Please design the lid for the back of a robot's elbow housing. It comes off for access to the drive board.

The origin is where the joint's axis (z) meets the branch's axis (+x).

- Housing: Ø152, with a 5 mm wall. Its edge slants by 21°, 50.5 mm high on the axis and highest on the branch side.
- Seal: a foam ring 3 mm thick, to be squeezed to 2.
- Bosses: six, with M4 threads, at radius 67. Their tops are at z = 67 (±30° from the branch), 46 (±90°) and 25 (±150°). Over each top a space of Ø12 is free, cut into the wall.
- Inside: a Ø120 board up to z = 60. Wires reach z = 85.4 at x = 12, and 87 at x = 53.

Outside there is free room, but people stand beside this arm, so no edge or screw head may catch them. It has to stand hose jets and knocks at 0 to 50 °C. 600 a year.

A curved, light shell with this much detail suits injection moulding, and 600 a year can carry a simple mould. PC-ABS takes knocks. The wall is 2.5 mm.

The top stands 88.5 mm high on the axis and rises by 4° towards the branch. That clears the wires by about 1.4 mm at x = 12. The edges are rounded, widest on the side away from the branch.

Six hollow columns, Ø8.2 at the foot, stand on the bosses. They stop the screws from crushing the foam past 2 mm, and pass the board's edge by about 2.5 mm. With seats at z = 84, 78 and 67, screws of 25, 40 and 50 mm all reach 8 mm into the metal. Their holes lead into the housing, past the foam, so the screws must be self-sealing under the head.

The heads lie in scallops that open to the side and upwards, so the mould needs no slides for them. The outside has 1.5° of draft and the columns 0.6°. A small bead, 1 mm proud, runs round the rim.

Left sharp, the bead's lower edge and the edges of the scallops could catch or scratch a hand. The bead's lower edge has a radius of 0.5 mm, and the mould parts above it, where the bead is widest. The edges of the scallops are inner corners in the mould, which a ball cutter leaves round. The model draws them sharp, so the order for the mould asks for a radius of 0.5 to 1.5 mm there.

CAD program (CadQuery, mm):

```python
"""Medium cover."""

import math
import cadquery as cq

CLEARANCE = {3: 3.4, 4: 4.5, 5: 5.5, 6: 6.6}
PAN_HEAD = {3: (5.6, 2.4), 4: (8, 3.1)}
SEAM_ANGLE = 21
GASKET_GAP = 2
BEAD_OUT, BEAD_HIGH = 1, 2.7
BEAD_EDGE = 0.5  # radius of the bead's lower edge, which hands can touch
COVER_DRAFT, CORE_DRAFT = 1.5, 0.6

RADIUS = 152 / 2
SEAM = 50.5  # height of the slanted seam on the axis
CROWN = (88.5, 4)  # the cover's top: height on the axis, tilt
NEAR_EDGE = (10, 8)  # the cover's round edge over the branch: width, height
FAR_EDGE = (22, 28)
COVER_WALL = 2.5
COVER_SCREW = 4
COVER_CIRCLE = 67
COVER_SCREWS = ((30, 84, 25), (90, 78, 40), (150, 67, 50))  # on each side: angle, height of the head's seat, length
COLUMN_D = 2 * COVER_SCREW + 0.2


def tan(angle): return math.tan(math.radians(angle))


def cos(angle): return math.cos(math.radians(angle))


def sin(angle): return math.sin(math.radians(angle))


def turn(body, angle): return body.rotate((0, 0, 0), (0, 0, 1), angle)


def cover_screws():
    """Each cover screw: its angle, the height of its head's seat and of the boss under it."""
    return [(side * angle, seat, seat - length + 2 * COVER_SCREW) for angle, seat, length in COVER_SCREWS for side in (1, -1)]


def slanted(near, far):
    """The section through two points (x, z) that is a circle when seen along z."""
    dx, dz = near[0] - far[0], near[1] - far[1]
    plane = cq.Plane(((near[0] + far[0]) / 2, 0, (near[1] + far[1]) / 2), (dx, 0, dz), (-dz, 0, dx))
    return cq.Workplane(plane).ellipse(math.hypot(dx, dz) / 2, dx / 2).val()


def cover_rim_z(x): return SEAM + GASKET_GAP / cos(SEAM_ANGLE) + x * tan(SEAM_ANGLE)


def cover_body(inset=0):
    """The cover as a solid; with an inset, the room in it."""
    def edge(side, angle):
        wide, high = NEAR_EDGE if side > 0 else FAR_EDGE
        z = CROWN[0] + side * (RADIUS - wide) * tan(CROWN[1]) - high
        x = RADIUS - wide - (z - cover_rim_z(side * RADIUS)) * tan(COVER_DRAFT)
        return side * (x + (wide - inset) * cos(angle)), z + (high - inset) * sin(angle)

    def level(out, above):
        r = RADIUS + out
        return slanted((r, cover_rim_z(r) + above), (-r, cover_rim_z(-r) + above))

    def bead_edge(side, part):
        """A point on the bead's rounded lower edge: part runs from 0 at the rim to 1 at the bead's side."""
        r, angle = RADIUS + BEAD_OUT - BEAD_EDGE, (part - 1) * (90 - side * SEAM_ANGLE)
        return side * (r + BEAD_EDGE * cos(angle)), cover_rim_z(side * r) + BEAD_EDGE / cos(SEAM_ANGLE) + BEAD_EDGE * sin(angle)

    shoulder = [slanted(edge(1, angle), edge(-1, angle)) for angle in range(6, 91, 12)]
    if inset:
        foot = [level(-inset, -1)]
    else:
        foot = [slanted(bead_edge(1, i / 6), bead_edge(-1, i / 6)) for i in range(7)]
        foot += [level(BEAD_OUT - 0.03, BEAD_HIGH / 2), level(-0.05, BEAD_HIGH)]
    lower = cq.Solid.makeLoft([*foot, shoulder[0]], True)
    upper = cq.Solid.makeLoft(shoulder)
    return cq.Workplane(obj=lower).union(cq.Workplane(obj=upper))


def scallop(angle, z, grow=0):
    """The notch for a screw's head, open to the side. Its edges are drawn sharp; the mould's cutter rounds them by 0.5 to 1.5"""
    wide = PAN_HEAD[COVER_SCREW][0] + 1 + 2 * grow
    notch = (
        cq.Workplane("XY", origin=(COVER_CIRCLE + 10, 0, z))
        .slot2D(20 + wide, wide)
        .extrude(30, taper=-COVER_DRAFT)
    )
    return turn(notch, angle)


def cover_room():
    """The hollow of the cover, less a cup at each screw and a rib at the longer ones"""
    room = cover_body(COVER_WALL)
    for angle, seat, _ in cover_screws():
        room = room.cut(scallop(angle, seat - COVER_WALL, COVER_WALL - 0.4))
        z_rib = cover_rim_z(RADIUS * cos(angle)) + 3
        if seat - z_rib > 12:
            rib = (
                cq.Workplane("XY", origin=(COVER_CIRCLE + 8, 0, z_rib))
                .rect(16, 1.2)
                .extrude(seat - z_rib - 1, taper=-CORE_DRAFT)
            )
            room = room.cut(turn(rib, angle))
    return room


def cover_columns(hollow=False):
    """The columns that stand on the housing's bosses, or the holes through them."""
    out = []
    for angle, seat, top in cover_screws():
        high = seat - top - (0 if hollow else 1)
        taper = high * tan(CORE_DRAFT)
        if hollow:
            ends = (CLEARANCE[COVER_SCREW] / 2 + taper, CLEARANCE[COVER_SCREW] / 2)
        else:
            ends = (COLUMN_D / 2, COLUMN_D / 2 + taper)
        cone = cq.Solid.makeCone(*ends, high, pnt=cq.Vector(COVER_CIRCLE, 0, top))
        out.append(turn(cq.Workplane(obj=cone), angle))
    return out


def cover_outside():
    body = cover_body()
    for angle, seat, _ in cover_screws():
        body = body.cut(scallop(angle, seat))
    return body


cover = cover_outside().cut(cover_room())
for column in cover_columns():
    cover = cover.union(column)
for hole in cover_columns(hollow=True):
    cover = cover.cut(hole)

result = cover
```
